Between a live copper foot and an earthed steel clamp we need a piece that passes 8,500 N and withstands 2,500 V at 120 °C. Each module has two, so 40,000 a year.

Datum: stack axis on top of the foot, z up, mm. The foot is 30 across. Its 16 wide neck runs toward +x and starts to bend upward at x 16.5. Four plastic posts, 6.6 across on a 26 mm square, reach z 3.5 and should locate the piece.

On one of the two stacks a gate contact stands on the axis: 7.2 across, top at z 2.4, pushing up with 2.4 N. It needs a stop there. Its solder eye, 2.2 wide, and its lead leave toward −x.

A round steel thrust piece, 27 across, presses from above and must be kept central. The load on the chip has to stay even.

Steady pressure at 120 °C would make most thermoplastics creep, so this is an epoxy moulding compound, compression moulded with drafted sides.

The body is 3.5 mm thick between foot and steel. The mean pressure under the 27 mm thrust piece is 8,500/573 = 15 MPa. Four notches fit round the posts and centre the piece. It is cut to 32 mm across x, which clears the strap's bend by 0.5 mm.

A recess 7.6 mm across and 2.4 mm deep takes the gate contact, and its roof is the stop. That roof is 1.1 mm thick, the thinnest insulation here. The lead needs a channel on one side only. I run it right across, 3 mm wide, so that the support stays symmetrical.

The upper rim, 1.2 mm high round a 27.4 mm seat, centres the thrust piece. The lower rim stands only at the two sides of the strap, so the piece can't be fitted a quarter turn out, with its channel across the strap.

The model, in OpenSCAD:

```openscad
// Pressure piece. The sleeves centre it; its upper rim centres the thrust piece, and the lower one keeps the channel along the strap.

$fn = 180;

BASE_T = 7;
STRAP_T = 2;
FOOT_D = 27;
DRAFT = 1;
RIB_DRAFT = 0.5;
BODY_L = 69;
PLAY = 0.2;
SLEEVE_D = 6.6;
CERAMIC_T = 2;
BUFFER_T = 1.5;
CHIP_T = 0.5;
PRESS_D = 34;
PRESS_W = 32;
PRESS_T = 3.5;
PRESS_RIM = 1.2;
PRESS_SEAT = 31;
CHANNEL_W = 3;
CLAMP_PITCH = 26;
PIN_L = 2;
PIN_HEAD_H = 0.4;
SPRING_L = 2.4;
SHELL = 0.8;
CAP_D = 7.2;
LUG_T = 0.3;
LOW_FOOT = BASE_T + CERAMIC_T;
LOW_BUFFER = LOW_FOOT + STRAP_T;
CHIP_Z = LOW_BUFFER + BUFFER_T;
HIGH_BUFFER = CHIP_Z + CHIP_T;
HIGH_FOOT = HIGH_BUFFER + BUFFER_T;
PRESS_Z = HIGH_FOOT + STRAP_T;
SPRING_Z = PIN_L + PIN_HEAD_H;
LUG_Z = SPRING_Z + SPRING_L;
CONTACT_H = LUG_Z + LUG_T + SHELL;

eps = 0.01;

// Cylinder that narrows upwards by the draft angle; a negative draft widens it.
module drafted_cylinder(r, h, draft) {
    cylinder(h = h, r1 = r, r2 = r - h * tan(draft));
}

// Bar along y, with its long sides drafted.
module drafted_bar(w, l, h, draft) {
    d = h * tan(draft);
    rotate([90, 0, 0])
        linear_extrude(l, center = true)
            polygon([[-w / 2, 0], [w / 2, 0], [w / 2 - d, h], [-w / 2 + d, h]]);
}

// Room for the foot and the gate contact. The lead's channel runs right across, to keep the load central.
module pressure_hollow() {
    channel_h = HIGH_BUFFER + CONTACT_H - PRESS_Z;
    translate([0, 0, -PRESS_RIM - eps])
        linear_extrude(PRESS_RIM + eps) {
            circle(PRESS_SEAT / 2);
            square([PRESS_D, CLAMP_PITCH], center = true);
        }
    translate([0, 0, -eps]) {
        drafted_cylinder(CAP_D / 2 + PLAY, channel_h + eps, DRAFT);
        rotate([0, 0, 90])
            drafted_bar(CHANNEL_W, PRESS_D, channel_h + eps, DRAFT);
    }
}

module piece() {
    h = PRESS_T + 2 * PRESS_RIM;
    difference() {
        translate([0, 0, -PRESS_RIM])
            difference() {
                intersection() {
                    drafted_cylinder(PRESS_D / 2, h, RIB_DRAFT);
                    drafted_bar(PRESS_W, BODY_L, h, RIB_DRAFT);  // clear of the strap's bend
                }
                for (x = [-1, 1], y = [-1, 1])
                    translate([x * CLAMP_PITCH / 2, y * CLAMP_PITCH / 2, -eps])
                        drafted_cylinder((SLEEVE_D + PLAY) / 2, h + 2 * eps, -RIB_DRAFT);
            }
        translate([0, 0, PRESS_T])
            drafted_cylinder(FOOT_D / 2 + PLAY, PRESS_RIM + eps, -DRAFT);
        pressure_hollow();
    }
}

piece();
```
